- Turning output of a robot joint module and front half of its planet carrier; 4.1 N m at peak.
- Depths run rearward from its front face.
- Robot link: three M2.5 screws on a 27 mm circle at 0/120/240°, 3 mm in; pilot 15 mm, 1.5 high.
- Output bearing: bore 35, depth 1.8 to 6.8, inner ring 38 outside.
- Surrounding ring: bore 37.4, up to depth 1.8.
- Pilot bearing: 8 outside, depth 3 to 6; a 4 mm shaft enters it from behind.
- Three planet gears: 18.3 over the tips, depth 7 to 11, at radius 11.25 and 0/120/240°. Their pins, 2.98 mm, end at depth 5.3 and each push 74 N sideways here.
- Carrier plate: recess 30.4 across, floor at depth 12.7, to be joined rigidly. M2 × 12 screws come through it at radius 12.25, 60/180/300°, heads at depth 14.5.
- Indoors; 2,000 a year.

Flange and plate must act as one carrier, yet the planets fill most of the space between them. Three posts stand in the gaps. They are what remains of a turned collar after three 19 mm pockets are milled, each 0.35 mm clear of its gear. Their outside, 30.39 mm, is also the spigot that centres the plate.

The material is 7075-T6 because the threads are short: 3.3 mm for the link's screws and 4 mm engaged for the M2 screws. It is turned from bar, then milled, reamed, tapped and anodised.

The journal is 35.01 mm, a light press in the bearing, with a 37 mm shoulder that touches only the inner ring. The recess for the link's pilot is 2 mm deep. Below it the pilot bearing is bonded against a shoulder at depth 6. The pin holes are reamed 1.7 mm deep to 3 mm, so the pins slide in at assembly. Six 6 mm pockets from behind save weight and leave 1.5 mm under the journal.

The part in build123d (millimetres):

```python
"""Output flange."""

import math
from build123d import *

LEAD_IN = 0.3
SPIGOT_PLAY = 0.01
M25 = 2.5
M25_PITCH = 0.45
M2 = 2
M2_CLEAR = 2.2
M2_MOUTH = 2.3
DRILL_POINT = 140
GLUE = 0.02  # room for adhesive, a side; retaining compound takes half
FLANGE_R = 18.5
FLANGE_EDGE = 0.5
OUTPUT_BOLT_R, OUTPUT_THREAD = 13.5, 3.3  # output face: three M2.5 on a 27 circle, 15 register
RECESS_R, RECESS_DEPTH, PILOT_EDGE = 7.5, 2, 0.2
POST_R, POST_ANGLE, PILOT_Z = 12.25, 60, 3
OUTPUT_BEARING = (35, 44, 5, 38, 41.8, None)  # 6707ZZ C3
ROTOR_BEARING = (4, 8, 3, 5.2, None, None)  # MR84ZZ
PLANET_BEARING = (3, 10, 4, 5.2, None, (11.5, 1))  # F623ZZ
JOURNAL_PRESS = 0.01
JOURNAL_R = (OUTPUT_BEARING[0] + JOURNAL_PRESS) / 2
BEARING_W = OUTPUT_BEARING[2]
SMALL_SEAT_R = ROTOR_BEARING[1] / 2 + GLUE / 2
SMALL_W = ROTOR_BEARING[2]
PIN_D = PLANET_BEARING[0]
SMALL_SHOULDER_R = 3.4
MODULE = 0.3
SUN_TEETH = 15
PLANET_TEETH = 60
ORBIT_R = MODULE * (SUN_TEETH + PLANET_TEETH) / 2
FRONT_BEARING_Z = 1.8
GEAR_FRONT = FRONT_BEARING_Z + BEARING_W
POST_IN_R, PLATE_RECESS_R, POST_END, PLANET_ROOM_R, POST_CLEAR_Z = 9.6, 15.2, 12.7, 9.5, 6.5
POST_OUT_R = PLATE_RECESS_R - SPIGOT_PLAY / 2
PIN_HOLE = 1.7
PIN_DRILL = 2.8
PIN_MOUTH = 3.4
FLANGE_POCKET_R, FLANGE_POCKET_ANGLE, FLANGE_POCKET_D, FLANGE_POCKET_Z = 13, 26, 6, 1.8
OUTPUT_FLANGE = [(SMALL_SEAT_R, RECESS_DEPTH, PILOT_EDGE), (RECESS_R, RECESS_DEPTH), (RECESS_R, 0, FLANGE_EDGE), (FLANGE_R, 0, FLANGE_EDGE),
                 (FLANGE_R, FRONT_BEARING_Z), (JOURNAL_R, FRONT_BEARING_Z), (JOURNAL_R, GEAR_FRONT, LEAD_IN), (POST_OUT_R, GEAR_FRONT),
                 (POST_OUT_R, POST_END, LEAD_IN), (POST_IN_R, POST_END), (POST_IN_R, GEAR_FRONT), (SMALL_SHOULDER_R, GEAR_FRONT),
                 (SMALL_SHOULDER_R, PILOT_Z + SMALL_W), (SMALL_SEAT_R, PILOT_Z + SMALL_W)]
UP, DOWN = (Align.CENTER, Align.CENTER, Align.MIN), (Align.CENTER, Align.CENTER, Align.MAX)


def polar(radius, angle):
    return radius * math.cos(math.radians(angle)), radius * math.sin(math.radians(angle))


def around(first, count=3):
    return [first + 360 / count * k for k in range(count)]


def contour(corners):
    """The points of a turned outline, with its chamfers cut."""
    points = []
    for k, (r, z, *size) in enumerate(corners):
        if not size:
            points.append((r, z))
            continue
        for other in (corners[k - 1], corners[(k + 1) % len(corners)]):
            share = size[0] / math.dist((r, z), other[:2])
            points.append((r + (other[0] - r) * share, z + (other[1] - z) * share))
    return points


def half_section(corners):
    with BuildSketch(Plane.XZ) as section:
        Polygon(*contour(corners), align=None)
    return section.sketch


def facing_front(depth):
    """A face that looks forward, away from the planet gears."""
    return Plane((0, 0, depth), x_dir=(1, 0, 0), z_dir=(0, 0, -1))


def drilled_depth(thread, pitch):
    """A blind hole goes on past its thread, for the tap's lead."""
    return round(thread + 1.5 * pitch + 0.04, 1)


def point_depth(diameter):
    return diameter / 2 / math.tan(math.radians(DRILL_POINT / 2))


def blind_hole(size, depth, drill, drill_depth, edge):
    """A tapped or reamed blind hole that opens on z = 0 and runs to -z."""
    mouth = [(size / 2 + edge, 0), (size / 2, -edge)] if edge else [(size / 2, 0)]
    with BuildPart() as hole:
        revolve(half_section([(0, 0), *mouth, (size / 2, -depth), (drill / 2, -depth), (drill / 2, -drill_depth),
                              (0, -drill_depth - point_depth(drill))]), Axis.Z)
    return hole.part


def blind_thread(size, pitch, depth, edge=0.05):
    return blind_hole(size, depth, size - pitch, drilled_depth(depth, pitch), edge)


def flange_pockets():
    return [polar(FLANGE_POCKET_R, a + side * FLANGE_POCKET_ANGLE) for a in around(0) for side in (-1, 1)]


thread = blind_thread(M25, M25_PITCH, OUTPUT_THREAD)
pin_hole = blind_hole(PIN_D, PIN_HOLE, PIN_DRILL, PIN_HOLE + 0.5, (PIN_MOUTH - PIN_D) / 2)
with BuildPart() as flange:
    revolve(half_section(OUTPUT_FLANGE), Axis.Z)
    with Locations((0, 0, GEAR_FRONT)), PolarLocations(ORBIT_R, 3):  # planet pockets, which leave three posts
        Cylinder(PLANET_ROOM_R, POST_END - GEAR_FRONT, align=UP, mode=Mode.SUBTRACT)
        add(pin_hole, mode=Mode.SUBTRACT)
    with Locations((0, 0, FLANGE_POCKET_Z)), Locations(*flange_pockets()):  # lightening pockets
        Cylinder(FLANGE_POCKET_D / 2, GEAR_FRONT - FLANGE_POCKET_Z, align=UP, mode=Mode.SUBTRACT)
    with Locations(facing_front(0)):
        with PolarLocations(OUTPUT_BOLT_R, 3):
            add(thread, mode=Mode.SUBTRACT)
        with PolarLocations(POST_R, 3, POST_ANGLE):
            CounterSinkHole(M2 / 2, M2_MOUTH / 2, counter_sink_angle=90)
    with Locations((0, 0, POST_END)), PolarLocations(POST_R, 3, POST_ANGLE):
        Cylinder(M2_CLEAR / 2, POST_END - POST_CLEAR_Z, align=DOWN, mode=Mode.SUBTRACT)

result = flange.part
```
